Top plate of a robot's cabinet; it keeps dripping coolant off the electronics. Datum: the robot's middle, x sideways, y to the rear, in mm.

- Side panels: inner faces 717 × 962, corners slanted 35° from ends 409 wide, radius 68.5. A 2 mm foam tape between must be squeezed by a third.
- Support: cross rails at y −283, −161 and 257.
- Flush M6 screws down into the structure: (±306; −283, −161, 257), (±163; ±455), (−240, 80, 240; 92).
- Arm column on top: four M10 through to the rails, (±115; −283, −161).
- Box plate on top: M6 at (±303; 5, 165, 325).
- Box locators: M4 in pairs 18 apart; along y at (±296; 35, 345), along x at (±235; −6, 386).
- Cable glands M32: (106, −222), (−60, −370).
- Rubber plugs 18 mm: (±330, ±287).

The box weighs 400 N. 25 a year.

Two things set the thickness. A countersunk M6 head is 3.7 mm deep and must leave metal under it, and the box plate's M6 screws want about six turns of thread. 6 mm gives both. As one load midway between the rails, 418 mm apart, the box gives 400 × 418 / 4 = 42,000 N mm on 714 × 6 mm, or 10 MPa.

6061 aluminium keeps this large plate light and takes the threads directly. It is laser-cut, countersunk and tapped in a jig, and powder coated.

The outline lies 1.35 mm inside the panels, which squeezes the 2 mm foam by a third. Thirteen holes are countersunk, so that column and box plate lie flat. The column's bolts pass in 11 mm holes and clamp the deck onto the rails. The glands get 32.5 mm. Four 18 mm holes near the sides are shut by plugs. The top edge is chamfered 0.3 for hands.

The part in FreeCAD (millimetres):

```python
"""Deck. z = 0 is the floor, so its top lies at 758."""

import math
import FreeCAD as App
import Part
from FreeCAD import Vector

CLEAR = {2: 2.4, 2.5: 2.9, 3: 3.4, 4: 4.5, 5: 5.5, 6: 6.6, 8: 9, 10: 11, 12: 13.5}
SUNK = 2.24  # ISO 10642: head over thread diameter
BREAK = 0.3  # on the cut edges that a hand meets
GASKET_GAP = 1.35
ARM_Y = -222
ARM_CABLE_X = 106
HALF_W, HALF_L = 360, 482.5
NOSE, CORNER_ANGLE, CORNER_R = 205, 35, 70  # half width of the front face, slant and radius of the corners
FLANK = HALF_L - (HALF_W - NOSE) * math.tan(math.radians(CORNER_ANGLE))
DECK_Z, DECK_T, PANEL = 758, 6, 1.5
SEAM_Y = (-283, 257)
STAY_X = 163
CROSS_Y = (SEAM_Y[0], 2 * ARM_Y - SEAM_Y[0], SEAM_Y[1])
DECK_SCREW_X, COLUMN_BOLT_X, FOOT_SCREW = 306, 115, 26
DECK_PLUGS, DECK_PLUG_D = (660, 574), 18
TOTE = (600, 400, 120)
TOTE_Y = 190
TOTE_FOOT = 14
TOTE_SCREWS = (303, (5, 165, 325))
LOCATOR_SCREW = 9
BACKPLATE_Y = 110
GLAND_D = 32
SIDES = (1, -1)


def grid_of(x, y):
    return [(i * x / 2, j * y / 2) for i in SIDES for j in SIDES]


def drilled(shape, places, d):
    return shape.cut([Part.makeCylinder(d / 2, DECK_T + 2, Vector(x, y, DECK_Z - DECK_T - 1)) for x, y in places])


def countersunk(shape, places, m, below=0):
    """Holes for countersunk screws whose heads lie `below` the face."""
    shape = drilled(shape, places, CLEAR[m])
    mouth = SUNK * m / 2 + below + 0.1
    depth = mouth - CLEAR[m] / 2
    return shape.cut([Part.makeCone(CLEAR[m] / 2, mouth, depth, Vector(x, y, DECK_Z + 0.1 - depth)) for x, y in places])


def plan(inset, z):
    """The octagon of base and cabinet, drawn in by `inset`."""
    front, side = inset * math.tan(math.radians(CORNER_ANGLE / 2)), inset * math.tan(math.radians(45 - CORNER_ANGLE / 2))
    quarter = [(NOSE - front, HALF_L - inset), (HALF_W - inset, FLANK - side)]
    half = [(x, -y) for x, y in quarter] + quarter[::-1]
    points = [Vector(k * x, k * y, z) for k in SIDES for x, y in half]
    return Part.Face(Part.makePolygon(points + points[:1]))


def stays():
    """Each stay is an upright strip on the inside of an end panel."""
    return [(side * STAY_X, end * (HALF_L - PANEL)) for end in SIDES for side in SIDES]


BACKPLATE_NUTS = [(x, BACKPLATE_Y - 18) for x in (-240, 80, 240)]  # in the top flange of the upright plate that carries the electrics


def column_bolts():
    return [(x, ARM_Y + y) for x, y in grid_of(2 * COLUMN_BOLT_X, CROSS_Y[1] - CROSS_Y[0])]


def deck_screws():
    """Those in the rivet nuts of cross rails and backplate, and those in the stays."""
    rails = [(side * DECK_SCREW_X, y) for side in SIDES for y in CROSS_Y]
    return rails + BACKPLATE_NUTS, [(x, y - math.copysign(FOOT_SCREW, y)) for x, y in stays()]


def tote_screws():
    return [(side * TOTE_SCREWS[0], y) for side in SIDES for y in TOTE_SCREWS[1]]


def locator_screws():
    """Two for each locator, side by side along the edge of the tote."""
    x, y = TOTE[0] / 2 - TOTE_FOOT + 10, TOTE[1] / 2 - TOTE_FOOT + 10
    return ([(i * x, TOTE_Y + j * 155 + k * LOCATOR_SCREW) for i in SIDES for j in SIDES for k in SIDES]
            + [(i * 235 + k * LOCATOR_SCREW, TOTE_Y + j * y) for i in SIDES for j in SIDES for k in SIDES])


ARM_HOLE, SCREEN_HOLE = (ARM_CABLE_X, ARM_Y), (-60, -370)


def make_deck():
    inset = PANEL + GASKET_GAP
    deck = plan(inset, DECK_Z - DECK_T).extrude(Vector(0, 0, DECK_T))
    deck = deck.makeFillet(CORNER_R - inset, [e for e in deck.Edges if e.BoundBox.ZLength > DECK_T / 2])
    deck = deck.makeChamfer(BREAK, [e for e in deck.Edges if e.CenterOfMass.z > DECK_Z - 0.01])
    deck = countersunk(deck, sum(deck_screws(), []), 6, below=0.1)
    deck = drilled(deck, column_bolts(), CLEAR[10])
    deck = drilled(deck, tote_screws(), 6)
    deck = drilled(deck, locator_screws(), 4)
    deck = drilled(deck, grid_of(*DECK_PLUGS), DECK_PLUG_D)
    return drilled(deck, [ARM_HOLE, SCREEN_HOLE], GLAND_D + 0.5)


result = make_deck()
Part.show(result)
```
